The track frame of a slope mower has a raised part ahead of its sprocket. This piece closes that part's rear end and ties its two side plates together. Positions are from the sprocket's axis (x forward, z up) and the track's middle plane (y).

- Inner side plate: its face toward the track's middle is at y = -64, and it runs on past the joint.
- Outer side plate: 6 mm thick, from y = 64 to 70. Its rear edge is at x = 193 and its top corner at z = 89.
- Below: the frame's top plate, upper face at z = -49.
- A sloping roof plate starts at x = 193, with its upper face at about z = 86.
- Sprocket teeth sweep a radius of 157 mm.
- Load: up to 12 kN across the track, when one track holds the machine on a 50 degree bank.
- Mud and stones; 400 a year.

A flat rectangle does this, so I cut it from S355 plate by laser and weld it in with the rest of the frame. It is 134 mm wide. It butts against the inner plate's face but laps over the rear edge of the outer plate, so that joint is made from outside and the width needs no close fit.

It is 146 mm high, standing on the frame's top plate. That puts its upper edge 8 mm above the outer plate's corner and about 11 mm above the roof, which leaves a ledge for the weld beads.

At 12 mm thick, the 12 kN spread over 12 x 146 mm give only 7 MPa. The rear face comes to x = 181, still 24 mm clear of the teeth. There are no holes and no bends.

The model, in CadQuery:

```python
"""Tower back. x counts from the sprocket's axis, but z from the ground, 332 mm below that axis, and y = 0 is the plate's own middle, at y = 3 from the track's middle plane."""

import cadquery as cq

FRAME_GAP = 64
FRAME_T = 6
FRAME_Z = (103, 283)
TOWER_X = (193, 547)
TOWER_Z = 421
BULKHEAD_T = 12

result = (
    cq.Workplane("XY", origin=(TOWER_X[0] - BULKHEAD_T, 0, FRAME_Z[1]))
    .box(BULKHEAD_T, 2 * FRAME_GAP + FRAME_T, TOWER_Z + 8 - FRAME_Z[1], centered=(False, True, False))
)
```
